When a syringe pump draws liquid in, something must keep the plunger's button on the pusher. That is this part's job.
- It sits on the pusher's flat front face, the datum. Two M4 x 25 pan-head screws, heads 8 x 3.1 mm, run back through upright slots 33 mm either side of the centreline. Finger nuts behind tighten them, and the screws must not turn with the nuts.
- Buttons are up to 1.5 mm thick on 1 to 10 ml syringes, and up to 3 mm thick and 45 mm wide on 20 to 150 ml ones.
- Small plungers have a slim rod; large ones have ribs with a gap between them.
- Pull: 60 N at the centre, 145 N when blocked.
- At the end of the stroke a plate stands 9 mm ahead of the pusher's face. Nothing may touch it, screw heads included.
- 300 a year, no tooling.

A plain flat bar would touch only the button, and its own nuts would bend it. So this bar has a solid foot at each end that stands on the pusher, and the nuts clamp the feet. The bar then spans with both ends held. I estimate 12 MPa and 0.25 mm of bow at 60 N, and about 30 MPa when blocked, to be tested.

The outline is lasered from 8 mm acrylic and the feet milled to 7.5 mm, which leaves 1.5 mm to the plate ahead. Between the feet a rebate 1.5 mm deep takes thin buttons. Along the top edge it is 3 mm deep, for thick ones.

A V in the lower edge fits over a small plunger's rod. For large plungers the bar goes under the rod, and the hump on its upper edge reaches between the ribs.

The screws run in threads in the bar, so they don't turn with their nuts. Their heads are sunk flush in front and take the pull.

The part in FreeCAD (millimetres):

```python
"""Plunger retainer. The thumb nuts clamp its feet to the pusher, so they don't bend it, and it spans with both ends held:
60 N give 12 MPa and 0.25 mm, a stall 29 MPa.
z = 0 is the bar's front, toward the syringe; z runs back to the pusher's face at 7.5, and y points up."""

import FreeCAD as App
import Part
from FreeCAD import Vector

WIDTH = 80
RETAINER_Y = 33
RETAINER_HEIGHT, RETAINER_RADIUS = 12, 3
RETAINER_V, RETAINER_V_WIDTH = 3.5, 20
RETAINER_FOOT = 7.5
THIN_BUTTON, THIN_WIDTH = 1.5, 52  # rebate between the feet, for the buttons of 1 to 10 ml plungers
THICK_BUTTON, THICK_WIDTH, THICK_EDGE, THICK_RADIUS = 3, 48, 4, 3.5  # deeper along the hump, for those of 20 to 150 ml
HEAD_SINK_D, HEAD_SINK = 8.5, 3.1  # the screws' heads lie flush, so the whole stroke is free with a plunger in


def pair(y, z):
    return [(-y, z), (y, z)]


def round_corners(shape, radius):
    """Fillets the edges that run along z."""
    return shape.makeFillet(radius, [e for e in shape.Edges if e.BoundBox.ZLength > 1])


def retainer_blank():
    """Its V lies over the rod of a small plunger; from 20 ml it goes under the rod, with its hump between the ribs."""
    end, half, v = WIDTH / 2, RETAINER_HEIGHT / 2, RETAINER_V_WIDTH / 2
    points = [
        (-end, -half), (-v, -half), (0, RETAINER_V - half), (v, -half), (end, -half),
        (end, half), (v, half), (0, half + RETAINER_V), (-v, half), (-end, half),
    ]
    outline = Part.makePolygon([Vector(x, y, 0) for x, y in points + points[:1]])
    blank = Part.Face(outline).extrude(Vector(0, 0, RETAINER_FOOT))
    return round_corners(blank, RETAINER_RADIUS)


bar = retainer_blank()
thin = Part.makeBox(THIN_WIDTH, 2 * RETAINER_HEIGHT, THIN_BUTTON,
                    Vector(-THIN_WIDTH / 2, -RETAINER_HEIGHT, RETAINER_FOOT - THIN_BUTTON))
bar = bar.cut(thin)
thick = Part.makeBox(THICK_WIDTH, RETAINER_HEIGHT, THICK_BUTTON,
                     Vector(-THICK_WIDTH / 2, THICK_EDGE, RETAINER_FOOT - THICK_BUTTON))
bar = bar.cut(round_corners(thick, THICK_RADIUS))
for x, y in pair(RETAINER_Y, 0):
    # M4: it keeps the screws from turning with their nuts, and their heads take the pull
    bar = bar.cut(Part.makeCylinder(4 / 2, RETAINER_FOOT, Vector(x, y, 0)))
    bar = bar.cut(Part.makeCylinder(HEAD_SINK_D / 2, HEAD_SINK, Vector(x, y, 0)))

result = bar.removeSplitter()
Part.show(result)
```
